Inside a prosthetic forearm, behind an open scoop at the elbow bend, a 43 mm motor and a 39 mm brake turn on one axis between two plates 48 mm apart. A cover must keep sleeves and fingers off them. Both can be shifted 1 mm each way along the arm. The plates end 16 mm above the motor axis, and each has a window level with it, 19 to 33 mm toward the elbow. The forearm's inner skin lies about 44 mm above the motor axis, and the hatch that closes the arm begins some 23 mm ahead of it; the gap up to there must be shut as well. The brake's release lever reaches 32 mm from the axis, 52° above the forward direction, and has to stay usable with the hatch off. A 2.5 mm lead comes in over the top, 4 mm off the middle, and needs holding. Make 20 a year.

The cover carries no load, so it can be thin: PA12, 1.2 mm, printed in one piece with its ramp and clip.

The curved part has an outside radius of 24 mm and covers the top and the elbow side of the motor, through 112°. Inside it measures 22.8 mm, so the motor keeps 0.3 mm even when shifted fully. Each end has a narrow cheek, 3 mm wide. On the elbow side about 33° of it, 13 mm long, lies against a frame plate, between the plate's upper edge and its window, and is glued there; the rest stands free above the plate or over the window. The front is left open for the motor's leads.

From the crown a flat ramp climbs at 42° to the forearm's inner skin and ends behind the hatch's edge. It is trimmed to that skin, a little short of touching. The release lever lies about 6 mm below it, reached from the hatch side.

On the crown a small open ring grips the lead: its mouth is 1.9 mm wide, so the lead snaps in. A 3.5 mm slot lets it through the ramp.

The model, in FreeCAD:

```python
"""Motor hood. It covers motor and brake, and its ramp closes the scoop up to the hatch; its cheeks lie against the frame plates."""

import math
import FreeCAD as App
import Part
from FreeCAD import Vector

FOREARM_LENGTH = 278
ACROSS = App.Placement(Vector(), App.Rotation(Vector(1, 0, 0), 90))  # a flat piece that stands in the x-z plane: its y is up, its z points inward
FOREARM_ROWS = [(-20, -40, 40, -35, 34, 2.6, -2), (0, -41, 41, -38, 36, 2.6, -2), (50, -42, 42, -42, 39, 2.4, -2), (96, -42, 42, -42, 38, 2.4, -2), (140, -38, 38, -41, 36, 2.3, -2),
                (185, -32, 32, -35, 32, 2.15, -1), (230, -28, 28, -28, 28, 2, 0), (FOREARM_LENGTH, -26, 26, -26, 26, 2, 0)]
SHELL_WALL = 2


def polar(r, angle, centre=(0, 0)):
    return centre[0] + r * math.cos(math.radians(angle)), centre[1] + r * math.sin(math.radians(angle))


PLATE_IN = 24
MOTOR_DROP = 9
MOTOR_SHIFT = 1
MOTOR_AT = (90.4, -MOTOR_DROP)
BRAKE_D = 39
HOOD_R = 24
HOOD_WALL = 1.2
HOOD_ARC = (76, 188)
LEAD_D = 2.5
LEAD_CLIP_AT = -4
RAMP_ANGLE, RAMP_SLOPE, RAMP_LENGTH, RAMP_NOTCH = 80, 42, 40, 27


def superellipse(turn, power):
    return [math.copysign(abs(v) ** (2 / power), v) if abs(v) > 1e-9 else 0 for v in (math.cos(turn), math.sin(turn))]


def spline(points, start, end):
    """A cubic spline through the points at the parameters 0, 1, 2 and so on; start and end are its derivatives there."""
    last = len(points) - 1
    slopes = [start] + [Vector()] * (last - 1) + [end]
    for _ in range(40):
        for i in range(1, last):
            slopes[i] = ((points[i + 1] - points[i - 1]) * 3 - slopes[i - 1] - slopes[i + 1]) * 0.25
    inner = [points[i] * 2 - points[i + 1] + (slopes[i] * 2 + slopes[i + 1]) * (1 / 3) for i in range(1, last)]
    poles = [points[0], points[0] + start * (1 / 3), *inner, points[-1] - end * (1 / 3), points[-1]]
    curve = Part.BSplineCurve()
    curve.buildFromPolesMultsKnots(poles, [4] + [1] * (last - 1) + [4], [float(i) for i in range(last + 1)], False, 3)
    return curve.toShape()


def section(x, y0, y1, z0, z1, n, mid):
    """The outline across X at x: y0 to y1 wide at height mid, z0 to z1 high; n is its fullness above and below."""
    y, half, edges = (y0 + y1) / 2, (y1 - y0) / 2, []
    for high in (z1 - mid, z0 - mid):
        fine = [Vector(x, y + half * c, mid + high * s) for c, s in (superellipse(k * math.pi / 120, n) for k in range(121))]
        run = [0]
        for a, b in zip(fine, fine[1:]):
            run.append(run[-1] + (b - a).Length)
        points = [fine[0]]
        for k in range(1, 12):
            s = run[-1] * k / 12
            i = max(j for j in range(120) if run[j] <= s)
            points.append(fine[i] + (fine[i + 1] - fine[i]) * ((s - run[i]) / (run[i + 1] - run[i])))
        points.append(fine[-1])
        ways = [Vector(0, 0, math.copysign(run[-1] / 12, way * high)) for way in (1, -1)]
        edges.append(spline(points, *ways))
    return Part.Wire(edges)


def even(rows, count=22):
    """Rows at even steps, on curves that pass through the given ones and never overshoot them."""
    steps = [math.hypot(b[0] - a[0], max(abs(v - u) for u, v in zip(a[1:5], b[1:5]))) for a, b in zip(rows, rows[1:])]
    rates = [[(v - u) / h for u, v in zip(a, b)] for a, b, h in zip(rows, rows[1:], steps)]
    slopes = [rates[0], *([2 * p * q / (p + q) if p * q > 0 else 0 for p, q in zip(a, b)] for a, b in zip(rates, rates[1:])), rates[-1]]
    out = []
    for i in range(count):
        s, k = i * sum(steps) / (count - 1), 0
        while k < len(steps) - 1 and s > steps[k]:
            s, k = s - steps[k], k + 1
        t, h = s / steps[k], steps[k]
        out.append([(1 + 2 * t) * (1 - t) ** 2 * a + t * (1 - t) ** 2 * h * p + t * t * (3 - 2 * t) * b + t * t * (t - 1) * h * q
                    for a, b, p, q in zip(rows[k], rows[k + 1], slopes[k], slopes[k + 1])])
    return out


def body(rows, depth=0.0):
    """A smooth solid along X through the rows, or the one that lies depth under its skin."""
    rows, inset = even(rows), []
    for k, r in enumerate(rows):
        a, b = rows[max(k - 1, 0)], rows[min(k + 1, len(rows) - 1)]
        lean = math.atan2((a[4] - a[3]) - (b[4] - b[3]), 2 * (b[0] - a[0]))
        side = depth * math.cos(lean)
        inset.append((r[0] - depth * math.sin(lean), r[1] + side, r[2] - side, r[3] + side, r[4] - side, *r[5:]))
    return Part.makeLoft([section(*r) for r in inset], True, False, False, 8)


def forearm_skin(depth=0.0):
    """It runs a little past the wrist, where the shell is cut square."""
    return body([*FOREARM_ROWS, (FOREARM_LENGTH + 5, *FOREARM_ROWS[-1][1:])], depth)


def half_section(profile):
    """The face of a turned profile, from its corners (diameter, z)."""
    points = [Vector(d / 2, 0, z) for d, z in profile]
    return Part.Face(Part.makePolygon(points + points[:1]))


bore, inside, half = BRAKE_D + 1 + 2 * MOTOR_SHIFT, 2 * (HOOD_R - HOOD_WALL), PLATE_IN - 0.05
profile = [(bore, -half), (2 * HOOD_R, -half), (2 * HOOD_R, half), (bore, half), (bore, half - HOOD_WALL), (inside, half - HOOD_WALL), (inside, HOOD_WALL - half), (bore, HOOD_WALL - half)]

ramp = Part.makeBox(RAMP_LENGTH, HOOD_WALL, 4 * PLATE_IN, Vector(0, -HOOD_WALL / 2, -2 * PLATE_IN))
notch = Part.makeBox(RAMP_LENGTH, 2 * HOOD_WALL, LEAD_D + 1, Vector(RAMP_NOTCH, -HOOD_WALL, LEAD_CLIP_AT - (LEAD_D + 1) / 2))
ramp_at = App.Placement(Vector(*polar(HOOD_R - HOOD_WALL / 2, RAMP_ANGLE), 0), App.Rotation(Vector(0, 0, 1), RAMP_SLOPE))
ramp = ramp.cut(notch).transformed(ramp_at.toMatrix())
motor_at = ACROSS * App.Placement(Vector(*MOTOR_AT, 0), App.Rotation())
skin = forearm_skin(SHELL_WALL + 0.6).transformed(motor_at.inverse().toMatrix())
hood = ramp.common(skin).removeSplitter()

start = half_section(profile).rotated(Vector(), Vector(0, 0, 1), HOOD_ARC[0])
hood = hood.fuse(start.revolve(Vector(), Vector(0, 0, 1), HOOD_ARC[1] - HOOD_ARC[0])).removeSplitter()

# the lead from the shoulder snaps in here
lead_y, mouth = HOOD_R + LEAD_D / 2, 0.75 * LEAD_D / 2
inner_r, outer_r = LEAD_D / 2, LEAD_D / 2 + HOOD_WALL - 0.1
inner_low, inner_back, inner_high, outer_low, outer_back, outer_high = [
    Vector(-2, lead_y + y, LEAD_CLIP_AT + z)
    for r in (inner_r, outer_r)
    for y, z in ((math.sqrt(r ** 2 - mouth ** 2), -mouth), (-r, 0), (math.sqrt(r ** 2 - mouth ** 2), mouth))]
clip = Part.Face(Part.Wire([
    Part.Arc(outer_low, outer_back, outer_high).toShape(),
    Part.LineSegment(outer_high, inner_high).toShape(),
    Part.Arc(inner_high, inner_back, inner_low).toShape(),
    Part.LineSegment(inner_low, outer_low).toShape()])).extrude(Vector(4, 0, 0))
hood = hood.fuse(clip).removeSplitter()

result = hood
Part.show(result)
```
